- Datum: centre of the support plane, y rearward, z up. Four M2 studs, 7 mm tall, stand at (±17.96, 0) and (0, ±17.96) on 4 mm hexagon supports. Nuts: 1.6 mm high, socket 6.9 mm across.
- A 1.6 mm board may lie underneath, leaving 5.4 mm of stud; nothing goes below z = 0.
- Job: carry a quadcopter's camera and antennas.
- Camera: 14 mm wide, pivot along x at z = 13.2, M2 × 4 side screws with 3.8 mm heads. The 12 mm lens ends 12.4 mm ahead of the pivot. Tilt by hand, 20 to 35 degrees up.
- Antennas: two 2 mm tubes high up, spread rearward; one 3 mm sleeve, or thinner, at the rear.
- Keep clear of 76.2 mm propellers centred at (±40.66, ±40.66).
- Hand loads: 20 N down on top; 20 N backward or sideways at the rear antenna.
- Height limit 35 mm. 1,000 a year, used indoors.

Openings face every way and the antenna bores splay, so a mould would need many slides. At 1,000 a year I print it in PA12 powder, feet down, without supports.

The shell has 1.6 mm walls and flat cheeks. Small bosses inside them stand 14 mm apart and grip the camera. The lens opening is oval, 13.8 by 16.9 mm, and stops the lens at 15 and 40 degrees. A tall rear window gives the camera room on its way in, and the windows over the feet admit the nut socket.

Stiff nylon won't stretch over a tube, so the horn bores taper from 2.3 mm and wedge it. The rear ring is slit, with a 2.8 mm seat for the 3 mm sleeve. It clears the propellers by 1.7 mm in plan.

The rear foot carries the antenna post, so it is 3.2 mm thick where the others are 2. A 20 N push backward gives it 20 × 10.4/11.7 = 18 MPa, against 48. Local peaks at the nut need a test.

The part in FreeCAD (millimetres):

```python
"""Pod."""

import FreeCAD as App
import Part
from FreeCAD import Vector
from math import asin, atan2, cos, degrees, hypot, radians, sin, sqrt, tan

POD_SQUARE = 25.4  # whoop board face: M2 on a 25.4 mm square, turned 45 degrees
CAMERA_W = 14  # nano camera seat: 14 x 14 mm, M2 side screws
BOLT_AT = POD_SQUARE / sqrt(2)
LEAD_IN = 0.3  # chamfer of the screw holes on the underside
WALL = 1.6
FOOT_T, FOOT_R, RIM_H, RIM_W = 2, 3, 1.6, 2
POD_HOLE = 2.5  # printed clearance hole for M2
REAR_FOOT_T, REAR_FOOT_W, REAR_FOOT_L = 3.2, 7, 7.8  # this foot carries the antenna post
DRIVER_D, DRIVER_CORNER_R = 7.2, 0.8  # room over the rear foot for a 4 mm socket, ISO 2725-1, 6.9 outside
SKIN = [
    (RIM_H, (2.3, -19.9), (9.7, -9.9), (19.7, 2.3), (9.6, 9.6), (2.3, 19.8)),
    (5, (3.0, -16.7), (9.3, -9.5), (15.9, 2.8), (9.4, 9.2), (2.9, 16.2)),
    (9, (3.3, -13.6), (8.9, -9.0), (12.9, 3.3), (9.5, 9.0), (3.4, 13.1)),
    (13, (3.4, -11.9), (8.4, -8.5), (11.2, 3.4), (9.4, 8.8), (3.6, 11.3)),
    (17, (3.3, -10.8), (7.9, -8.0), (10.3, 3.4), (9.1, 8.4), (3.6, 10.0)),
    (21, (3.0, -9.2), (7.2, -6.9), (9.5, 3.1), (8.6, 7.4), (3.5, 8.6)),
    (24, (2.4, -6.9), (5.8, -5.3), (7.9, 2.5), (6.9, 5.7), (2.8, 6.7)),
    (26, (1.6, -4.3), (3.8, -3.3), (5.2, 1.6), (4.1, 3.3), (1.7, 4.1)),
    (26.8, (0.8, -2.4), (2.0, -1.8), (2.8, 0.8), (2.1, 1.6), (0.9, 2.1)),
    (27, (0.4, -1.1), (0.9, -0.8), (1.3, 0.4), (1.0, 0.7), (0.4, 1.0)),
]
CHEEK_X, CHEEK_KNEE, CHEEK_KNEE_R, CHEEK_FLARE, CHEEK_END = 8.9, 11.4, 4, 32, 4.5  # flat above the knee, flaring below it
CREASE_R = 1.5
SIDE_WINDOW_W, SIDE_WINDOW_H, SIDE_WINDOW_EAVE, SIDE_SILL_R, SIDE_EAVE_R = 13.4, 10, 8.2, 3, 1.2
FRONT_WINDOW_FROM, FRONT_WINDOW_W, FRONT_WINDOW_H = -9, 8.8, 8.1
REAR_WINDOW_FROM, REAR_WINDOW_W, REAR_WINDOW_H = 3, 14.8, 20  # the camera's way in
END_WINDOW_R, WINDOW_EDGE_R = 2, 0.3
LENS_OPENING_W = 13.8
LENS_OPENING_UP, LENS_OPENING_DOWN = 8, 8.9
PIVOT_H, SPOT_FACE_D, SPOT_FACE_DEPTH = 13.2, 4.4, 0.2
BOSS_D, BOSS_T = 4.4, 1.3  # conical pads inside the cheeks that lead the camera in and grip it
HORN_TIP, HORN_RISE, HORN_SPLAY = (9.2, 6.1, 27.6), 34, 23
HORN_D, HORN_L, HORN_EDGE_R, HORN_ROOT_R = 4.5, 10, 0.4, 1
HORN_MOUTH, HORN_THROAT = 2.3, 1.4  # a tapered bore, in which a receiver antenna's 2 mm tube wedges
POST = [(0, 20.4, 6, 5.2), (1.5, 21.2, 6, 5.8), (3.2, 22.2, 5.8, 5.8), (5, 23.3, 4.8, 4.9), (7, 24, 4.2, 4.3), (8.4, 24.3, 4.7, 4), (9.8, 24.3, 5.8, 2.8)]
POST_ROUND = 0.3  # a section's corner radius, as a share of its thickness
RING_AT, RING_D, RING_T, RING_RISE, RING_EDGE_R = (23.9, 12), 8, 3.2, 10, 0.5
CLIP_SEAT_D, CLIP_SEAT_AT, CLIP_WEDGE_D, CLIP_WEDGE_AT, CLIP_SLIT = 2.8, 0.9, 1.4, -1.7, 0.6
TILT = 30
LENS_END = 12.4
BOLTS = [(BOLT_AT, 0), (0, BOLT_AT), (-BOLT_AT, 0), (0, -BOLT_AT)]
THROUGH = BOLT_AT + 2 * FOOT_R  # a cut of this length leaves the pod


def frame(origin, x_dir, z_dir):
    """The placement with this origin and these axes."""
    return App.Placement(origin, App.Rotation(x_dir, z_dir.cross(x_dir), z_dir, "ZXY"))


def new_edges(shape, *parts):
    """The edges of a shape that lie on no edge of the parts it was made from."""
    old = Part.makeCompound([edge for part in parts for edge in part.Edges])
    found = []
    for edge in shape.Edges:
        middle = edge.valueAt((edge.FirstParameter + edge.LastParameter) / 2)
        if old.distToShape(Part.Vertex(middle))[0] > 1e-3:
            found.append(edge)
    return found


def outline(*arcs):
    """A closed wire of counterclockwise arcs (x, y, radius, from, to), joined by straight lines."""
    curves = [Part.makeCircle(r, Vector(x, y, 0), Vector(0, 0, 1), a, b) for x, y, r, a, b in arcs]
    edges = []
    for curve, following in zip(curves, curves[1:] + curves[:1]):
        edges.append(curve)
        start, end = curve.valueAt(curve.LastParameter), following.valueAt(following.FirstParameter)
        if (end - start).Length > 1e-6:
            edges.append(Part.makeLine(start, end))
    return Part.Wire(edges)


def rounded_rectangle(width, height, radius):
    x, y = width / 2 - radius, height / 2 - radius
    return outline((x, y, radius, 0, 90), (-x, y, radius, 90, 180), (-x, -y, radius, 180, 270), (x, -y, radius, 270, 360))


def spline(spots, knots, start, end):
    """The cubic curve through the spots at these parameters, with these derivatives at its ends."""
    t = [knots[0]] * 3 + knots + [knots[-1]] * 3
    first = spots[0] + start * ((knots[1] - knots[0]) / 3)
    last = spots[-1] - end * ((knots[-1] - knots[-2]) / 3)
    poles = [spots[0], first, *spots[1:-1], last, spots[-1]]
    # Each inner spot is a weighted mean of three poles; the poles settle quickly
    for _ in range(80):
        for j in range(1, len(spots) - 1):
            a, b, c, d, e = t[j + 1:j + 6]
            share = (c - b) / (d - b)
            low = (1 - share) * (d - c) / (d - a)
            high = share * (c - b) / (e - b)
            poles[j + 1] = (spots[j] - poles[j] * low - poles[j + 2] * high) * (1 / (1 - low - high))
    curve = Part.BSplineCurve()
    curve.buildFromPolesMultsKnots(poles, [4] + [1] * (len(knots) - 2) + [4], knots, False, 3)
    return curve.toShape()


def level(height, points):
    """A section of the pod: a smooth curve through the six points of its right half, rounded off at both ends, and its mirror image."""
    nose, shoulder, *_, haunch, tail = points
    front, back = (0, nose[1] + (nose[1] - shoulder[1]) / 8), (0, tail[1] + (tail[1] - haunch[1]) / 8)
    spots = [Vector(x, y, height) for x, y in (front, *points, back)]
    half = spline(spots, [0.0, *(k + 0.5 for k in range(6)), 6.0], Vector(2 * nose[0], 0, 0), Vector(-2 * tail[0], 0, 0))
    return Part.Wire([half, half.mirror(Vector(0, 0, 0), Vector(1, 0, 0))])


def skin_rows():
    return [(h, [nose, shoulder, (cheek[0], -cheek[1]), cheek, haunch, tail]) for h, nose, shoulder, cheek, haunch, tail in SKIN]


def room_rows():
    """The skin's rows, moved in by the wall."""
    rows, room = skin_rows(), []
    for k, (h, points) in enumerate(rows):
        (h0, below), (h1, above) = rows[max(k - 1, 0)], rows[min(k + 1, len(rows) - 1)]
        lean = (sum(hypot(*p) for p in below) - sum(hypot(*p) for p in above)) / len(points) / (h1 - h0)
        drop, inset = (WALL * lean / hypot(1, lean), WALL / hypot(1, lean)) if k else (0, RIM_W)
        moved = []
        for (x0, y0), (x, y), (x1, y1) in zip([(-points[0][0], points[0][1]), *points], points, [*points[1:], (-points[-1][0], points[-1][1])]):
            step = inset / hypot(x1 - x0, y1 - y0)
            moved.append((x - (y1 - y0) * step, y + (x1 - x0) * step))
        room.append((h - drop, moved))
    return room


def dome(rows):
    """A loft through the rows, on an upright rim that reaches down to the underside of the feet."""
    sections = [level(h, points) for h, points in rows]
    rim = Part.Face(sections[0]).extrude(Vector(0, 0, -rows[0][0]))
    return Part.makeLoft(sections, True, False, False, 8).fuse(rim)


def beyond_cheeks(x):
    """All that lies outside two flat cheeks at this distance from the middle."""
    top, toe = SKIN[-1][0] + 1, x + (CHEEK_KNEE - CHEEK_END) * tan(radians(CHEEK_FLARE))
    flare = radians(CHEEK_FLARE)
    setback = CHEEK_KNEE_R * tan(flare / 2)
    upper = Vector(x, -THROUGH, CHEEK_KNEE + setback)
    middle = upper + Vector(CHEEK_KNEE_R * (1 - cos(flare / 2)), 0, -CHEEK_KNEE_R * sin(flare / 2))
    lower = Vector(x + setback * sin(flare), -THROUGH, CHEEK_KNEE - setback * cos(flare))
    corners = [Vector(px, -THROUGH, pz) for px, pz in ((toe, CHEEK_END), (THROUGH, CHEEK_END), (THROUGH, top), (x, top))]
    knee = Part.Arc(upper, middle, lower).toShape()
    side = Part.Wire([knee, *Part.makePolygon([lower, *corners, upper]).Edges])
    cut = Part.Face(side).extrude(Vector(0, 2 * THROUGH, 0))
    return Part.makeCompound([cut, cut.mirror(Vector(0, 0, 0), Vector(1, 0, 0))])


def pod_room():
    """The hollow under the dome. The feet and the two camera bosses stand into it."""
    room = dome(room_rows()).cut(beyond_cheeks(CHEEK_X - WALL))
    feet = [Part.makeCylinder(FOOT_R, FOOT_T, Vector(x, y, 0)) for x, y in BOLTS]
    bosses = [Part.makeCone(BOSS_D / 2, BOSS_D / 2 + BOSS_T, BOSS_T, Vector(side * CAMERA_W / 2, 0, PIVOT_H), Vector(side, 0, 0)) for side in (1, -1)]
    return room.cut(feet + bosses)


def end_window(y, width, sill, height):
    """The outline of the front or rear window. Its sill is the top of the foot."""
    place = App.Placement(Vector(0, y, (sill + height) / 2), App.Rotation(Vector(1, 0, 0), 90))
    return Part.Face(rounded_rectangle(width, height - sill, END_WINDOW_R)).transformed(place.toMatrix())


def side_windows():
    """The arched side windows, as one cut right through the pod."""
    half, rise = SIDE_WINDOW_W / 2, SIDE_WINDOW_H - SIDE_WINDOW_EAVE
    arch_r = (half**2 + rise**2) / (2 * rise)
    arch_at = SIDE_WINDOW_H - arch_r
    eave_x = half - SIDE_EAVE_R
    eave_y = arch_at + sqrt((arch_r - SIDE_EAVE_R) ** 2 - eave_x**2)
    turn = degrees(atan2(eave_y - arch_at, eave_x))
    sill_x, sill_y = half - SIDE_SILL_R, FOOT_T + SIDE_SILL_R
    arch = outline(
        (sill_x, sill_y, SIDE_SILL_R, 270, 360),
        (eave_x, eave_y, SIDE_EAVE_R, 0, turn),
        (0, arch_at, arch_r, turn, 180 - turn),
        (-eave_x, eave_y, SIDE_EAVE_R, 180 - turn, 180),
        (-sill_x, sill_y, SIDE_SILL_R, 180, 270),
    )
    place = frame(Vector(-THROUGH, 0, 0), Vector(0, 1, 0), Vector(1, 0, 0))
    return Part.Face(arch).extrude(Vector(0, 0, 2 * THROUGH)).transformed(place.toMatrix())


def clip_opening():
    """The antenna's seat, the wedge under it and the slit over it."""
    lean = (CLIP_SEAT_D - CLIP_WEDGE_D) / 2 / (CLIP_SEAT_AT - CLIP_WEDGE_AT)
    angle = degrees(asin(lean))
    opening = outline(
        (0, CLIP_SEAT_AT, CLIP_SEAT_D / 2, -angle, 180 + angle),
        (0, CLIP_WEDGE_AT, CLIP_WEDGE_D / 2, 180 + angle, 360 - angle),
    )
    seat = Part.Face(opening).extrude(Vector(0, 0, 2 * RING_T)).translated(Vector(0, 0, -RING_T))
    slit = Part.makeBox(CLIP_SLIT, RING_D, 2 * RING_T, Vector(-CLIP_SLIT / 2, 0, -RING_T))
    return seat.fuse(slit)


def antenna_post():
    """The rear foot and the post on it, with the ring that holds the video antenna. Nothing hangs below the foot, where a board lies."""
    ring = frame(Vector(0, *RING_AT), Vector(-1, 0, 0), Vector(0, cos(radians(RING_RISE)), sin(radians(RING_RISE))))
    hoop = Part.makeCylinder(RING_D / 2, RING_T, Vector(0, 0, -RING_T / 2))
    hoop = hoop.makeFillet(RING_EDGE_R, [edge for edge in hoop.Edges if isinstance(edge.Curve, Part.Circle)])
    sections = [rounded_rectangle(width, thickness, POST_ROUND * thickness).translated(Vector(0, y, h)) for h, y, width, thickness in POST]
    post = Part.makeLoft(sections, True, False, False, 8).fuse(hoop.transformed(ring.toMatrix()))
    post = post.cut(clip_opening().transformed(ring.toMatrix()))
    foot_from, foot_r = BOLT_AT - FOOT_R, REAR_FOOT_W / 2
    slot = outline((0, foot_from + foot_r, foot_r, 180, 360), (0, foot_from + REAR_FOOT_L - foot_r, foot_r, 0, 180))
    post = post.fuse(Part.Face(slot).extrude(Vector(0, 0, REAR_FOOT_T)))
    driver = Part.makeCylinder(DRIVER_D / 2, THROUGH, Vector(0, BOLT_AT, REAR_FOOT_T))
    driver = driver.makeFillet(DRIVER_CORNER_R, [edge for edge in driver.Edges if edge.CenterOfMass.z < REAR_FOOT_T + 0.01])
    return post.cut(driver).removeSplitter()


def make_pod():
    rise, splay = radians(HORN_RISE), radians(HORN_SPLAY)
    horns = [
        frame(
            Vector(s * HORN_TIP[0], *HORN_TIP[1:]),
            Vector(cos(splay), -s * sin(splay), 0),
            Vector(s * cos(rise) * sin(splay), cos(rise) * cos(splay), sin(rise)),
        )
        for s in (1, -1)
    ]
    lens = frame(Vector(0, 0, PIVOT_H), Vector(1, 0, 0), Vector(0, -cos(radians(TILT)), sin(radians(TILT))))

    # Dome with flat cheeks
    body, cheeks = dome(skin_rows()), beyond_cheeks(CHEEK_X)
    pod = body.cut(cheeks)
    pod = pod.makeFillet(CREASE_R, [edge for edge in new_edges(pod, body, cheeks) if edge.CenterOfMass.z > CHEEK_END + WALL / 2])

    # Horns, blended into the dome
    rods = [Part.makeCylinder(HORN_D / 2, HORN_L, Vector(0, 0, -HORN_L)).transformed(horn.toMatrix()) for horn in horns]
    body, pod = pod, pod.fuse(rods)
    pod = pod.makeFillet(HORN_ROOT_R, new_edges(pod, body, *rods))
    tips = [edge for edge in pod.Edges if isinstance(edge.Curve, Part.Circle) and edge.CenterOfMass.z > HORN_TIP[2] - 0.01]
    pod = pod.makeFillet(HORN_EDGE_R, tips)

    # Lens opening and rear window
    middle = Vector(0, (LENS_OPENING_UP - LENS_OPENING_DOWN) / 2, LENS_END / 2)
    ellipse = Part.Ellipse(middle + Vector(0, (LENS_OPENING_UP + LENS_OPENING_DOWN) / 2, 0), middle + Vector(-LENS_OPENING_W / 2, 0, 0), middle)
    opening = Part.Face(Part.Wire([ellipse.toShape()])).extrude(Vector(0, 0, THROUGH)).transformed(lens.toMatrix())
    rear = end_window(REAR_WINDOW_FROM, REAR_WINDOW_W, REAR_FOOT_T, REAR_WINDOW_H).extrude(Vector(0, THROUGH, 0))
    # Front window
    front = end_window(FRONT_WINDOW_FROM, FRONT_WINDOW_W, FOOT_T, FRONT_WINDOW_H).extrude(Vector(0, -THROUGH, 0))
    for window in (opening, rear, front):
        body, pod = pod, pod.cut(window)
        pod = pod.makeFillet(WINDOW_EDGE_R, new_edges(pod, body, window))

    # Arched side windows
    arches = side_windows()
    body, pod = pod, pod.cut(arches)
    pod = pod.makeFillet(WINDOW_EDGE_R, [edge for edge in new_edges(pod, body, arches) if abs(edge.CenterOfMass.x) > CHEEK_X])

    # Hollow, and the antenna post
    pod = pod.cut(pod_room()).fuse(antenna_post()).removeSplitter()

    # Holes for antennas, bolts and camera screws
    holes = [Part.makeCone(HORN_THROAT / 2, HORN_MOUTH / 2, HORN_L, Vector(0, 0, -HORN_L)).transformed(horn.toMatrix()) for horn in horns]
    for x, y in BOLTS:
        holes.append(Part.makeCylinder(POD_HOLE / 2, REAR_FOOT_T, Vector(x, y, 0)))
        holes.append(Part.makeCone(POD_HOLE / 2 + LEAD_IN, POD_HOLE / 2, LEAD_IN, Vector(x, y, 0)))
    for side in (1, -1):
        out = Vector(side, 0, 0)
        holes.append(Part.makeCylinder(POD_HOLE / 2, CHEEK_X, Vector(side * CHEEK_X / 2, 0, PIVOT_H), out))
        holes.append(Part.makeCylinder(SPOT_FACE_D / 2, WALL, Vector(side * (CHEEK_X - SPOT_FACE_DEPTH), 0, PIVOT_H), out))
    return pod.cut(holes)


result = make_pod()
Part.show(result)
```
